A bar screen's carriage climbs a rack of rollers, and this toothed rim drives it. The rollers are 36 mm in diameter at 80 mm pitch, and ten of them pass for each turn. They sit between two strips 30 mm apart, and ribs cross that slot 37.7 mm beyond the rollers' centres. The rim sits on a hub with a 109.8 mm spigot, 20 mm long, and is held by five M12 screws on a 72 mm radius; these enter through a 15 mm hub flange, and only their heads can be reached. One tooth may have to take the drive's peak of 21 kN. Grit and water are always present, lubrication is scant, and the rim must be replaceable apart from its hub. Twelve a year are required.

Grit decides the material: 450 HB wear plate, 20 mm thick, which leaves 5 mm to each strip. It is laser-cut oversize, then the teeth are milled to size, which also removes the edge softened by the heat.

Ten teeth at 80 mm give a pitch radius of 127.3 mm. The flanks are involutes that start on this circle, so the force runs along the rack and doesn't push the wheel away from it. The tips reach 158 mm, 7 mm short of the ribs. Each tooth then drives over 93.6 mm, so the next takes over before it lets go. Play is 0.6 mm at the flanks and 3 mm at the root.

At the pitch circle a tooth is 43 mm thick, but it bends most in the hollow below, 44 mm from its tip, where it is 41.4 mm thick. With 21 kN square to its tip, it bends there at about 162 MPa, far below the plate's yield of about 1100 MPa.

The 110 mm bore centres on the spigot. The M12 holes are tapped in the rim, as nuts could not be reached. Each screw carries 7.4 kN.

CAD program (FreeCAD, mm):

```python
"""Cog rim. Involute teeth on the pitch circle, for a pin rack; a tooth stands on the x axis."""

import math
import FreeCAD as App
import Part
from FreeCAD import Vector

PIN_PITCH = 80
PIN_ROLLER_D = 36
COG_TEETH = 10
COG_TIP_R = 158
COG_T = 20
COG_PLAY = 0.6
COG_ROOT_PLAY = 3
COG_R = COG_TEETH * PIN_PITCH / math.tau
HUB_D = 110
HUB_BOLT_R = 72
HUB_BOLTS = 5

def rotate(point, degrees):
    return App.Rotation(Vector(0, 0, 1), degrees).multVec(point)

def flank(unwound, side):
    angle = math.pi / COG_TEETH - (PIN_ROLLER_D / 2 + COG_PLAY) / COG_R - unwound + math.atan(unwound)
    return rotate(Vector(COG_R * math.hypot(1, unwound), 0, 0), side * math.degrees(angle))

tip, step = math.sqrt((COG_TIP_R / COG_R) ** 2 - 1), 360 / COG_TEETH
rise = [tip * k for k in (0, 0.3, 0.5, 0.77, 1)]
root = rotate(Vector(COG_R - PIN_ROLLER_D / 2 - COG_ROOT_PLAY, 0, 0), step / 2)
tooth = [*(flank(u, -1) for u in rise), Vector(COG_TIP_R, 0, 0), *(flank(u, 1) for u in rise[::-1]), root]
points = [rotate(p, k * step) for k in range(COG_TEETH) for p in tooth] + tooth[:1]

arcs = [Part.Arc(*points[k : k + 3]).toShape() for k in range(0, len(points) - 1, 2)]
rim = Part.Face(Part.Wire(arcs)).extrude(Vector(0, 0, COG_T))

holes = [Part.makeCylinder(HUB_D / 2, COG_T)]
for k in range(HUB_BOLTS):
    holes.append(Part.makeCylinder(12 / 2, COG_T, rotate(Vector(HUB_BOLT_R, 0, 0), k * 360 / HUB_BOLTS)))

result = rim.cut(holes)
Part.show(result)
```
